An air cylinder needs an end stop in each of its two caps, to catch the piston quietly.

- Seat: 20.5 mm across and 1.9 mm deep, with a 21.3 mm groove 1 mm wide at its floor. Positions are from its centre.
- A blind hole of 2.5 × 2 mm at (0, 8.4) is free for clocking.
- Air enters through a 2 mm hole at (2.6, −8.7) and must reach the piston's face at the start of a stroke.
- A 10 mm rod or boss passes through the middle.
- Blow: 0.3 J, with 638 N still pushing. The piston meets the stop 1 mm above the seat's rim and must not hit the rim.
- −20 to 80 °C, greased air.
- 3,000 a year, the same piece at both ends, held without glue.

The seat holds the ring all round, which stiffens it, so a soft TPU of 85 Shore A is enough. It is injection moulded, in a tool that parts at the crest of the bead.

The ring is 2.9 mm high and stands 1 mm proud. At an estimated 3,700 N/mm, the blow and the thrust press it in by 0.6 mm; the hot case needs testing. The 12 mm hole clears the rod by 1 mm and gives the rubber room to bulge.

A 21.2 mm bead round the foot snaps into the groove. A 2.3 mm peg clocks the ring and is too thick to enter the 2 mm air hole by mistake. A 3 mm wide notch then lies over that hole.

Four gaps, 2 mm wide and 0.7 mm deep, split the top into humps, so air spreads under the whole piston instead of only at the notch.

The model, in CadQuery:

```python
"""Buffer. An end stop of soft polyurethane, with four humps, a bead round its foot, a notch for the air and a peg that clocks it."""

from math import atan2, degrees, hypot, radians, tan
import cadquery as cq

EDGE = 0.3  # edge break
LEAD = 0.4  # bevel round the top
BUFFER_SEAT_D, BUFFER_SEAT_H = 20.5, 1.9
BEAD_GROOVE_D = BUFFER_SEAT_D + 0.8
PEG_HOLE_D = 2.5
PEG_HOLE_H = 2
PEG_Y = 8.4
PORT_X = 2.6  # the air hole's x
AIR_D, AIR_Y = 2, -8.7  # the air hole's diameter and y
AIR_R, AIR_TURN = hypot(PORT_X, AIR_Y), degrees(atan2(AIR_Y, PORT_X))
BUFFER_ID = 12  # leaves room to bulge
BUFFER_PRESS = 0.1
BUFFER_PROUD = 1  # the hardest rated blow takes 0.6 of this
BEAD_D, BEAD_H, BEAD_LEAD = BEAD_GROOVE_D - 0.1, 0.8, 0.5  # snaps into the cap's groove
BUFFER_H = BUFFER_SEAT_H + BUFFER_PROUD
BUFFER_GAP_W, BUFFER_GAP_H = 2, 0.7  # air passes between the humps
BUFFER_DRAFT = 10  # of the gaps' flanks
BUFFER_NOTCH = AIR_D + 1  # over the air hole
PEG_D, PEG_H = PEG_HOLE_D - 0.2, PEG_HOLE_H - 0.5  # too thick for the air hole


def turned(*outline):
    """A body of revolution about z from (diameter, z) corners."""
    return (
        cq.Workplane("XZ")
        .polyline([(d / 2, z) for d, z in outline])
        .close()
        .revolve(360, (0, 0), (0, 1))
    )


outside = BUFFER_SEAT_D + BUFFER_PRESS
buffer = turned((BUFFER_ID, 0), (BUFFER_SEAT_D - EDGE, 0), (BEAD_D, BEAD_LEAD), (BEAD_D, BEAD_H), (outside, BEAD_H), (outside, BUFFER_H - LEAD),
                (outside - 2 * LEAD, BUFFER_H), (BUFFER_ID, BUFFER_H))

top = BUFFER_GAP_W / 2
floor = top - BUFFER_GAP_H * tan(radians(BUFFER_DRAFT))
gap = (
    cq.Workplane("XZ")
    .polyline([(-top, BUFFER_H), (-floor, BUFFER_H - BUFFER_GAP_H), (floor, BUFFER_H - BUFFER_GAP_H), (top, BUFFER_H)])
    .close()
    .extrude(outside, both=True)
)
for angle in (AIR_TURN, AIR_TURN + 90):
    buffer = buffer.cut(gap.rotate((0, 0, 0), (0, 0, 1), angle))

notch = (
    cq.Workplane("XY")
    .center(AIR_R + BUFFER_NOTCH / 2, 0)
    .slot2D(2 * BUFFER_NOTCH, BUFFER_NOTCH)
    .extrude(BUFFER_H)
    .rotate((0, 0, 0), (0, 0, 1), AIR_TURN)
)
buffer = buffer.cut(notch)

peg = turned((0, -PEG_H), (PEG_D - 2 * EDGE, -PEG_H), (PEG_D, EDGE - PEG_H), (PEG_D, 0), (0, 0))
buffer = buffer.union(peg.translate((0, PEG_Y, 0)))

result = buffer
```
